- Passes a finger's push from a button to the water piston inside a toy controller's grip.
- Datum: the piston's pressure face with the trigger out. Stroke: 13 mm inward.
- Bore: 9 mm, its mouth at 7.2 mm.
- A given seal, 4.5 mm long, holds a 5.2 mm head from 1.2 to 2.7 mm, and a 3.6 mm neck.
- Beyond the mouth is a chamber 11.5 mm wide at the rod's axis. It ends at 24.8 mm in a rib with an opening of 7.7 × 4.25 mm, which draft narrows to 7.3 mm on one side, through which the rod leaves.
- The rod must not come out through that rib.
- The button's back stands at 47.2 mm. It has a press hole with crush ribs on a 3 mm circle, 5.2 mm deep. The button is 19 × 9.6 mm, its long side along that of the opening. Along that side its back is hollow from 3 to 8 mm each way from the middle.
- Load: 16 N in play, up to 54 N in rough hands, often off-centre.
- 100,000 a year.

The opening in the rib suggests a flat bar: 7 × 4 mm slides through it and can't turn. To keep the button upright as well, the button is keyed to the bar.

To hold the rod in, a disc of 11 mm sits just behind the rib. It is wider than the 7.7 mm opening and still fits the chamber. With the trigger fully in, the disc stops 3 mm short of the barrel's mouth. A land of 8.75 mm behind the seal centres the piston in its bore.

A solid bar 4 mm thick would cool slowly and sink. I core its outer part with sixteen shallow pockets, eight a side, which leave a 1.4 mm web between ribs. From 6 to 28 mm the bar stays solid, and so do its last 6 mm: these parts still set the cooling time and may sink, but their marks stay inside the grip and the button. The section that remains, 18.6 mm², sees 3 MPa at 54 N, and the 3.6 mm neck 5.3 MPa. That is for a central push. At the button's side edge, 4.8 mm off, the cored bar also bends: 54 × 4.8 = 259 N mm on 9.5 mm³ adds 27 MPa. At 30 MPa in all, against a yield of about 40 MPa for ABS, the bar holds.

The bar's own end, 7 × 4 mm, carries the button. A 3.08 mm peg for the button's round hole would be too weak. A push of 54 N at the button's end, 9.5 mm off, would tip it where its hollow back begins, at 3 mm, and bend the peg with 54 × 6.5 = 351 N mm. That is 122 MPa, so the peg would snap or pull out. It would also be round, so only its grip would keep the button from turning.

The bar's end runs 5.2 mm into the button and lands on the floor of its hole, so that no push drives the button further on. There 54 × 9.5 = 513 N mm gives only 16 MPa, and the button can't turn. The cored bar behind it, with 25.9 mm³ that way, sees 20 MPa, or 23 MPa with the push itself, and holds. A push 2 mm in from a corner bends it both ways, to 16 + 16 + 3 = 35 MPa. On the very corner it would reach 50 MPa and yield, but a fingertip is too wide to press only there.

For this I ask the button's designer for a hole of 7.2 × 4.2 mm in place of the round one, still 5.2 mm deep. Its crush ribs should leave 6.92 × 3.92 mm and stand near the corners, where the bar doesn't sink. The button's hollows must then begin 5.2 mm from its middle, not 3 mm, which leaves 1.6 mm of wall.

The rod is an ABS injection moulding, parted at mid-thickness, and the pockets draw with the two halves.

The part in CadQuery (millimetres):

```python
"""Trigger rod."""

import cadquery as cq

WALL = 1.5
GAP = 0.25                                # running play, on a diameter or end to end
LEAD = 0.4                                # lead-in of the end that is pressed into the button
KEY_LONG = 5.2                            # that end keys the button, and lands on the floor of its hole
SMALL_BORE = 9
BARREL_FLOOR = 4                          # from a side nozzle's axis to the bottom of the bore
DEAD_WATER = 0.8                          # left under a piston at the end of its stroke
SEAL_LONG = 4.5
HEAD_FROM, HEAD_TO = 1.2, 2.7             # the piston head inside the cap
HEAD_D, NECK_D = 5.2, 3.6
PISTON_LONG = 6
ROD_HALF = 2
ROD_HIGH = 7
TRIGGER_STROKE = 13                       # 11.1 of it move the arm, and the rest fills the tube, which swells by 56 mm3 a bar
NOSE_RIB, NOSE_END = 42.5, 52             # along the trigger's axis
TRIGGER_PISTON = BARREL_FLOOR + DEAD_WATER + TRIGGER_STROKE


def spindle(rows):
    """A solid of revolution about the y axis through rows of (distance along it, diameter)."""
    profile = [(0, rows[0][0]), *((d / 2, y) for y, d in rows), (0, rows[-1][0])]
    return cq.Workplane("XY").polyline(profile).close().revolve(360, (0, 0, 0), (0, 1, 0))


def piston_head(end):
    return spindle([(HEAD_FROM, HEAD_D - 0.6), (HEAD_FROM + 0.3, HEAD_D), (HEAD_TO, HEAD_D), (HEAD_TO, NECK_D), (end, NECK_D)])


def land(y, d, long=WALL):
    """A round land on a rod; its faces are coned for draft."""
    return spindle([(y, 3), (y + 0.15, d), (y + long - 0.15, d), (y + long, 3)])


stop, end = NOSE_RIB - TRIGGER_PISTON, NOSE_END + TRIGGER_STROKE - TRIGGER_PISTON
start = PISTON_LONG - 0.5

rod = (
    cq.Workplane("XZ", origin=(0, start, 0))
    .rect(2 * ROD_HALF, ROD_HIGH)
    .extrude(-(end + KEY_LONG - start))
    .faces(">Y")
    .chamfer(LEAD)
)

# The head that the cap is stretched over, and the land behind it
rod = rod.union(piston_head(SEAL_LONG + 0.5)).union(land(SEAL_LONG, SMALL_BORE - GAP))
rod = rod.union(land(stop - WALL, 11))

for side in (1, -1):
    pockets = (
        cq.Workplane("YZ", origin=(side * 0.7, end - 2.5 * 4.8 + 3.8 / 2, 0))
        .rarray(4.8, 3, 4, 2)
        .rect(3.8, 1.8)
        .extrude(side * (ROD_HALF - 0.7))
    )
    rod = rod.cut(pockets)

result = rod
```
